Under a battery tower's inverter lies a flat connection case. This part is its top: it is screwed under the inverter first, then the case is lifted on from below.

- Datum: centre of the case, z from its stacking plane.
- Case wall: 537.6 x 347.6 mm inside, top edge at z 44.5. A foam gasket bridges the joint and needs both sides level. Up to z 21 a floor tray narrows the inside to 535.2 x 345.2.
- Four sleeves, tops at z 43, support it at x ±240, y ±161.
- The inverter's M5 threads: x 0 and ±205 at y -132; x 0 and ±132 at y 44.
- M4 screws enter from both sides at z 13, y 161 and y -126.
- Grommets for 20 mm holes at (190, -50), (-92, -107) and (-125, -107).
- Loads: the top unit, 40 kg. If the tower is hoisted by it, 451 N pulls down on each side's screw at y 161.
- -10 to 55 °C, damp; 20,000 a year.

The sleeves end at z 43 and the gasket wants a level joint at 44.5, which leaves 1.5 mm for the sheet. The deck is a blank with four flanges bent down, its corners left open under the gasket. Nothing is welded to it, so galvanised coil keeps its zinc and needs no paint.

The side flanges are 38.5 mm deep, because they must reach the screws at z 13. They slip inside the floor tray with 0.4 mm to spare on each side, and the screws then draw the parts together. Closed nuts sit in their 5.4 mm holes. A clinched M4 nut wants about 7 mm from the hole's centre to the sheet's edge, or the edge bulges and the nut holds less well. So the side flanges run to y ±168, 7 mm past the holes at y 161. If they ended at y 167, where the tray's corners begin to round, they would leave only 6. The round corners still leave them 0.3 mm.

In a hoist, 451 N pulls a nut toward the flange's lower edge. Below the hole 4.3 mm of sheet is left: 451 / (2 x 4.3 x 1.5) = 35 MPa in shear.

The front and rear flanges only stiffen the deck. At 16 mm deep they end above the tray. The inverter's weight passes through the deck to the four sleeves, on average at most 40 x 9.81 / 4 = 98 N each.

CAD program (build123d, mm):

```python
"""Band deck. Its top is z = 0. The side flanges slip down inside the floor pan, and the band's screws draw them against it."""

import math
from itertools import pairwise
from build123d import *

def spaced(count, pitch):
    return [(k - (count - 1) / 2) * pitch for k in range(count)]


WIDTH, DEPTH, CORNER_R = 540, 350, 8
BAND_H = 45
SEAM = 0.5  # each wall stops this short of the stacking plane
CLEAR = {3: 3.4, 4: 4.5, 5: 5.5, 6: 6.6}
CLINCH = {4: (5.4, 7.9, 2), 5: (6.4, 8.7, 2)}
GROMMET_HOLE = 20
SHEET = 1.2
EDGE_Y = 161  # line of the sleeves and of the rear screws in the sides
DECK_T, DECK_PLAY = 1.5, 0.4
DECK_TOP = BAND_H - SEAM
TIE_SCREW_Z = 13
BAND_SCREW_Y = -126
DECK_SCREWS = [(x, -132) for x in spaced(3, 205)] + [(x, 44) for x in spaced(3, 132)]
GROMMETS = {"signals": (190, -50), "plus": (-92, -107), "minus": (-125, -107)}  # from the case into the inverter
CUT = Mode.SUBTRACT
MIDDLE = ((0, 0),)


def level(z):
    return Plane.XY.offset(z)


def front(y):
    """Sketches in x, z; extrudes toward the front."""
    return Plane.XZ.offset(-y)


def side(x):
    """Sketches in y, z; extrudes toward the right."""
    return Plane.YZ.offset(x)


def discs(plane, d, at=MIDDLE):
    with BuildSketch(plane) as sketch:
        with Locations(*at):
            Circle(d / 2)
    return sketch.sketch


def outline(plane, points):
    """A polygon through (u, v) or (u, v, corner radius)."""
    if sum(a[0] * b[1] - a[1] * b[0] for a, b in zip(points, points[1:] + points[:1])) < 0:
        points = points[::-1]
    with BuildSketch(plane) as sketch:
        Polygon(*[p[:2] for p in points], align=None)
        for r in sorted({p[2] for p in points if len(p) == 3}):
            fillet([v for v in sketch.vertices() if any(p[2:] == (r,) and math.dist(p[:2], (v.X, v.Y)) < 1e-4 for p in points)], r)
    return sketch.sketch


def folded(plane, points, t, r):
    """The section of a strip t thick along a middle line, with inside bend radius r."""
    line = [Vector(p) for p in points]
    ways = [(b - a).normalized() for a, b in pairwise(line)]
    edges = {1: [], -1: []}
    for p, a, b in zip(line, ways[:1] + ways, ways + ways[-1:]):
        mitre = Vector(-a.Y - b.Y, a.X + b.X) / (1 + a.dot(b))
        turn = a.cross(b).Z
        for hand, edge in edges.items():
            q = p + mitre * (hand * t / 2)
            edge.append((q.X, q.Y) if abs(turn) < 1e-6 else (q.X, q.Y, r if hand * turn > 0 else r + t))
    return outline(plane, edges[-1] + edges[1][::-1])


x, y, top = WIDTH / 2 - 2 * SHEET - DECK_PLAY - DECK_T / 2, DEPTH / 2 - SHEET - DECK_PLAY - DECK_T / 2, -DECK_T / 2
screw_z = TIE_SCREW_Z - DECK_TOP
with BuildPart() as deck:
    extrude(folded(front(0), [(-x, screw_z - 7), (-x, top), (x, top), (x, screw_z - 7)], DECK_T, DECK_T), EDGE_Y + 7, both=True)  # a clinched M4 nut wants 7 from its centre to the edge
    extrude(folded(side(0), [(-y, -16), (-y, top), (y, top), (y, -16)], DECK_T, DECK_T), WIDTH / 2 - CORNER_R - 1, both=True)
    extrude(discs(side(0), CLINCH[4][0], [(EDGE_Y, screw_z), (BAND_SCREW_Y, screw_z)]), WIDTH, both=True, mode=CUT)
    extrude(discs(level(0), CLEAR[5], DECK_SCREWS), -DECK_T, mode=CUT)
    extrude(discs(level(0), GROMMET_HOLE, GROMMETS.values()), -DECK_T, mode=CUT)

result = deck.part
```
